Each wheel module of a mobile robot has two worm shafts, driven from one side. At the far side the worm's bearing sits in an open bore, and this part closes it. That makes eight a robot and 160 a year.

Take the housing's flat side face as datum. The bore is 35 mm. The bearing, a 6202 (15 × 35 × 11), has its outer face 3 mm below the datum, and the shaft's end is flush with it. The bearing's inner ring turns; its outer ring is 28.6 mm inside at the face. No shoulder behind the bearing holds it, so the worm's thrust toward this side, 850 N at the peak, ends in your part.

The neighbouring worm's axis lies 66.8 mm away and gets the same cover. Over the upper worm lies a deck, its underside 31 mm from the axis, which overhangs the datum by 3 mm. A 3 mm sheet panel on the datum is cut back to 31.5 mm round each axis. The gear room behind is greased for life. The outside is in view.

850 N of thrust makes this a bearing stop as much as a lid. I turn it from 6061 in two chuckings and anodise it.

The spigot is 34.94 mm across and 3 mm long, so it centres itself in the bore and reaches the bearing's outer ring. A recess of 28 mm, 1 mm deep, keeps it off the inner ring and the shaft's end, which turn.

The disc is 61.4 mm across, which leaves 5.4 mm between two neighbouring covers. The upper worm sets this size: the rim of a 62 mm disc would just touch the deck, 31 mm from the axis, and any oversize would lift the deck. At 61.4 mm there is 0.3 mm left there. It is 5 mm thick. From the spigot to the screws the thrust has a lever of about 10 mm, which bends the disc with some 15 MPa.

Four countersunk M3 screws on a 52 mm circle take 850 / 4 = 213 N each, about 42 MPa in the thread. Their heads lie flush in the visible face. Liquid gasket under the disc keeps the grease in.

The model, in CadQuery:

```python
"""Worm cover. z runs along the worm's axis, toward the motor: the housing's side face lies at z = -60, the cover's visible face at z = -65."""

import cadquery as cq

LEAD_IN = 0.5
SLIDE = 0.04
TIGHT = 0.02
CLEARANCE = {3: 3.4, 4: 4.5, 5: 5.5, 6: 6.6, 8: 9}
SUNK_HEAD = 2.24  # ISO 10642, times the thread
BEARINGS = {"6002": (15, 32, 9), "6004": (20, 42, 12), "6005": (25, 47, 12), "6008": (40, 68, 15), "6202": (15, 35, 11),
            "6700": (10, 15, 4), "6702": (15, 21, 4), "6803": (17, 26, 5), "6805": (25, 37, 7), "6905": (25, 42, 9), "6908": (40, 62, 12)}
HEAD_HALF = 60
COVER_D, COVER_T = 61.4, 5  # the deck lies 31 mm from the upper worm's axis
WORM_END = 57


def make_worm_cover():
    face = -HEAD_HALF - COVER_T
    recess = HEAD_HALF - 2 - WORM_END
    plate = (
        cq.Workplane("XY", origin=(0, 0, face))
        .circle(COVER_D / 2)
        .extrude(COVER_T)
        .edges("%CIRCLE")
        .chamfer(LEAD_IN)
    )
    spigot = (
        cq.Workplane("XY", origin=(0, 0, -HEAD_HALF))
        .circle((BEARINGS["6202"][1] - TIGHT - SLIDE) / 2)
        .extrude(HEAD_HALF - WORM_END)
        .faces(">Z")
        .edges()
        .chamfer(LEAD_IN)
    )
    return (
        plate.union(spigot)
        .faces(">Z")
        .workplane(origin=(0, 0, -WORM_END))
        .circle(28 / 2)
        .cutBlind(-recess)
        .faces(">Z")
        .edges(cq.selectors.RadiusNthSelector(0))
        .chamfer(recess / 3)
        .faces("<Z")
        .workplane(origin=(0, 0, face))
        .polarArray(52 / 2, 0, 360, 4)
        .cskHole(CLEARANCE[3], SUNK_HEAD * 3, 90)
    )


result = make_worm_cover()
```
